The blind end of a 32 mm air cylinder needs a cap that comes out with circlip pliers. Measure inward from the cap's outer face, which a 34 x 1.5 circlip holds.

The body's mouth is 34 mm. A 30 degree ramp from 0.9 to 1.8 mm leads to a 33 H8 seat that runs to 10 mm. A 4 mm airway opens into this seat between 5.5 and 9.5 mm and must stay free. A stock 30 x 1.5 O-ring makes the seal.

On the inside the cap carries a polyurethane stop ring, 28 mm outside and 3 mm thick, with its back at 6.5 mm. The ring snaps on by a lip 1 mm thick with a 20 mm hole; above the lip it is 21.2 mm wide inside.

The cap takes 10 bar and blows of 2.6 kN at -20 to 80 °C. 4,000 caps are made a year.

The airway starts 5.5 mm in, so the sealing flange must end there. Its O-ring groove, 30.7 mm at the root and 2 mm wide, squeezes the stretched cord to 1.15 mm in the 33 mm seat, about 22%.

Beyond the flange the cap narrows to a 28 mm boss. That leaves a ring 2.5 mm wide for the air and backs the whole stop ring at 6.5 mm. A 20 mm neck and a 21 mm head hold the ring's lip. The head ends 1.2 mm below the ring's face, so the piston meets polyurethane first.

At the outer end a 33.8 mm rim bears on the circlip. The cone behind it stops on the body's ramp 0.3 mm deeper than the circlip needs, which gives the clip room to spring in.

All of it is round, so the cap is turned from 6061-T6 bar, faced in a second set-up, tumbled to take off sharp edges, and anodised.

CAD program (CadQuery, mm):

```python
"""Rear cap."""

import math
import cadquery as cq

FIT = 0.04  # running or slip clearance, off the shaft
EDGE = 0.3  # broken edges and lead-ins
LEAD_ANGLE = 30  # lead-ins that a seal passes
CAP_SEAT = 33  # the body's bore that the O-ring seals in
CAP_D = CAP_SEAT - 2 * FIT  # e8 after anodising
CAP_RIM, CAP_RIM_L = 33.8, 0.8  # bears on the circlip; the cone behind it stops the cap on the body's ramp
REAR_FLANGE = 5.5
REAR_BOSS = 6.5  # outer face to cushion
CAP_GROOVE_D, CAP_GROOVE_W, CAP_GROOVE_LAND = 30.7, 2, 1.1  # the land lies inboard of the groove
NOSE_NECK, NOSE_NECK_L, NOSE_D, NOSE_L = 20, 1, 21, 1.8  # the cushion snaps over it
CUSHION_OD = 28


def ramp_between(large, small):
    """Length of a seal's lead-in between two diameters."""
    return (large - small) / 2 / math.tan(math.radians(LEAD_ANGLE))


def section(*points):
    """Half section of a round shape about z, from (diameter, z) points."""
    return cq.Workplane("XZ").polyline([(d / 2, z) for d, z in points]).close()


def cap_groove(flange):
    """Start and end of a cap's O-ring groove."""
    return flange - CAP_GROOVE_LAND - CAP_GROOVE_W, flange - CAP_GROOVE_LAND


def cap_outline(flange, cushion_at):
    """A cap's outside: rim with its seating cone, flange with the O-ring groove, boss, and the nose that holds the cushion."""
    start, end = cap_groove(flange)
    return [(0, 0), (CAP_RIM - EDGE, 0), (CAP_RIM, EDGE / 2), (CAP_RIM, CAP_RIM_L), (CAP_D, CAP_RIM_L + ramp_between(CAP_RIM, CAP_D)),
            (CAP_D, start), (CAP_GROOVE_D, start), (CAP_GROOVE_D, end), (CAP_D, end),
            (CAP_D, flange - EDGE), (CAP_D - 2 * EDGE, flange), (CUSHION_OD, flange), (CUSHION_OD, cushion_at),
            (NOSE_NECK, cushion_at), (NOSE_NECK, cushion_at + NOSE_NECK_L),
            (NOSE_D, cushion_at + NOSE_NECK_L), (NOSE_D, cushion_at + NOSE_L - EDGE), (NOSE_D - 2 * EDGE, cushion_at + NOSE_L), (0, cushion_at + NOSE_L)]


result = section(*cap_outline(REAR_FLANGE, REAR_BOSS)).revolve(360, (0, 0, 0), (0, 1, 0))
```
